We need the flange that joins a vacuum pump's outlet pipe to the customer's backing line. Take the sealing face as zero, with the pipe below it.

The pipe is stainless steel 304, 42 mm outside with a 1.5 mm wall. It is on the flange's axis and its end lies 6.7 mm below the face. The joint must be helium tight and leave no crevice open to the vacuum. The customer's flange is flat, 127 mm across, with four M12 bolts on a 98.6 mm circle, at 45° to the pump's centre plane. One standard O-ring seals the pair, metal to metal when tight.

A baffle 38 mm across must lift out through the opening. There is 1 bar outside, vacuum and silicone oil vapour inside. Make 300 a year.

The pipe is 304, so the flange is too, cut from plate and turned. It is 12.7 mm thick. A socket 6 mm deep and 42.4 mm wide takes the pipe. The bore above it is 40 mm against the pipe's 39, so the pipe's end shows and can be welded from inside, which closes the crevice to the vacuum. The bore also passes the 38 mm baffle with 1 mm a side.

The O-ring is 56.74 x 3.53 mm. Its groove is 2.7 mm deep, so the squeeze is (3.53 - 2.7) / 3.53 = 24%. Air pushes the ring inward, so it rests on the groove's inner wall, 56.4 mm across. Face and groove are finished after welding, because the heat warps them.

Four 13 mm holes give the M12 bolts 1 mm of play and stay over 9 mm clear of the groove. The mouth is counterbored to 49.5 mm, 3.5 mm deep. Edges are chamfered, but the socket's floor stays square for the weld.

The part in OpenSCAD (millimetres):

```openscad
// Foreline flange.

$fn = 192;

FIT = 0.4;  // play of a piece in its weld socket, across
EDGE = 0.5;  // chamfer on turned edges
FINE_EDGE = 0.3;  // chamfer at both ends of a flange's bolt holes, and on the lips of its seal groove
FORE_D = 42;

// Outlet flange
d = 127;
t = 12.7;
bore = 40;
tube = FORE_D;
socket = 6;
circle_d = 98.6;
holes = 4;
hole = 13;
groove = [56.4, 4.6, 2.7];  // inner diameter, width, depth

MOUTH_D = 49.5;
MOUTH_DEPTH = 3.5;

eps = 0.01;

// The sealing face lies on z = 0; the tube is welded in its socket from inside.
module flange_profile() {
    socket_r = (tube + FIT) / 2;
    polygon([
        // the socket's floor stays square for the weld
        [bore / 2, socket - t],
        [socket_r, socket - t],
        [socket_r, EDGE - t],
        [socket_r + EDGE, -t],
        // rim
        [d / 2 - EDGE, -t],
        [d / 2, EDGE - t],
        [d / 2, -EDGE],
        [d / 2 - EDGE, 0],
        // mouth
        [MOUTH_D / 2 + EDGE, 0],
        [MOUTH_D / 2, -EDGE],
        [MOUTH_D / 2, -MOUTH_DEPTH],
        [bore / 2 + EDGE, -MOUTH_DEPTH],
        [bore / 2, -MOUTH_DEPTH - EDGE]
    ]);
}

module groove_profile() {
    r1 = groove[0] / 2;
    r2 = r1 + groove[1];
    lip = FINE_EDGE + eps;
    polygon([
        [r1, -groove[2]],
        [r2, -groove[2]],
        [r2, -FINE_EDGE],
        [r2 + lip, eps],
        [r1 - lip, eps],
        [r1, -FINE_EDGE]
    ]);
}

// Bolt hole, chamfered at both ends
module bolt_hole() {
    r = hole / 2;
    lip = FINE_EDGE + eps;
    rotate_extrude()
        polygon([
            [0, -t - eps],
            [r + lip, -t - eps],
            [r, FINE_EDGE - t],
            [r, -FINE_EDGE],
            [r + lip, eps],
            [0, eps]
        ]);
}

difference() {
    rotate_extrude()
        difference() {
            flange_profile();
            groove_profile();
        }
    for (i = [0 : holes - 1])
        rotate([0, 0, (i + 0.5) * 360 / holes])
            translate([circle_d / 2, 0, 0])
                bolt_hole();
}
```
